Wires run through the hollow middle of each joint in a robot arm and twist as it turns. At the joint's output end they must be held, so that the twist stays inside the joint. One piece should serve all six joints.

- It lies on a tube's collar, Ø43 and 2.5 mm thick, whose face is zero. Three M3 threads lie behind it on Ø35. The same screws clamp the collar.
- The wires leave a bore of Ø16 or Ø11, on the axis.
- Bundles are 4.2, 3.4 or 2.2 mm thick, held by a 2.5 mm cable tie over a soft pad, close to the axis.
- Other screw heads stand outside a 24 mm radius.
- At the last joint a circuit board with a Ø16 opening stands 9.5 mm out from the collar's face.
- Dry inside the arm. 6,000 a year.

The piece clamps a collar and offers something to tie to. One strip of bent sheet does both, so it is laser cut from 1.5 mm DC01, folded once and zinc plated. At 6,000 a year a press tool could be considered, but the laser needs none.

The flat part is a ring of Ø43 with a Ø27 opening, so it spreads the three screws' force over the collar and leaves the wires room.

A 6 mm tongue reaches in from the ring and turns outward beside the wires. Its face stands 3.5 mm off the axis. The thickest bundle, 2.1 mm in radius, then lies within 1.4 mm of the centre, and twists instead of swinging round. The tongue ends 9.5 mm from the collar, level with the board.

Notches 3 mm long and 1.2 mm deep in both edges trap the tie. Without them it could slide off the end. They leave 3.6 mm of steel.

The part in build123d (millimetres):

```python
"""Cable anchor. Its ring lies on the collar's face at z = 1.5, and its tongue points out of the joint, to -z."""

from types import SimpleNamespace as Sizes
from build123d import *

CLEAR = {2.2: 2.4, 3: 3.4, 4: 4.5, 8: 9}  # clearance holes
SHEET = 1.5
ANCHOR = Sizes(r=21.5, bore=13.5, bolt_r=17.5, tapped=4.8, run_out=1.6, tongue=6, offset=3.5, height=8)  # tapped, run_out: depth of the threads behind the collar, and their run-out in pitches
TIE_NOTCH = (3, 1.2)  # in both edges of a tongue, a thickness past its bend, for a 2.5 mm cable tie: long, deep


def tie_drop(sheet):
    """From a plate's underside to the middle of its tongue's notches."""
    return 2 * sheet + TIE_NOTCH[0] / 2


def tongue(root, drop, sheet):
    """A strip from x = -root toward the axis and down beside it; the harness's tie lies captive in its notches."""
    face, bend = -ANCHOR.offset, -ANCHOR.offset - 2 * sheet
    with BuildPart() as part:
        with BuildSketch(Plane.XZ):
            with BuildLine():
                Polyline((bend, 0), (-root, 0), (-root, sheet), (bend, sheet))
                CenterArc((bend, -sheet), 2 * sheet, 0, 90)
                CenterArc((bend, -sheet), sheet, 0, 90)
                Polyline((face, -sheet), (face, -drop), (face - sheet, -drop), (face - sheet, -sheet))
            make_face()
        extrude(amount=ANCHOR.tongue / 2, both=True)
        with Locations([(face, side * ANCHOR.tongue / 2, -tie_drop(sheet)) for side in (1, -1)]):
            Box(3 * sheet, 2 * TIE_NOTCH[1], TIE_NOTCH[0], mode=Mode.SUBTRACT)
    return part.part


def anchor_outline():
    with BuildSketch() as sketch:
        Circle(ANCHOR.r)
        Circle(ANCHOR.bore, mode=Mode.SUBTRACT)
        with PolarLocations(ANCHOR.bolt_r, 3):
            Circle(CLEAR[3] / 2, mode=Mode.SUBTRACT)
    return sketch.sketch


with BuildPart() as part:
    extrude(anchor_outline(), SHEET)
    add(tongue(ANCHOR.bore + 1, ANCHOR.height, SHEET))

result = part.part
```
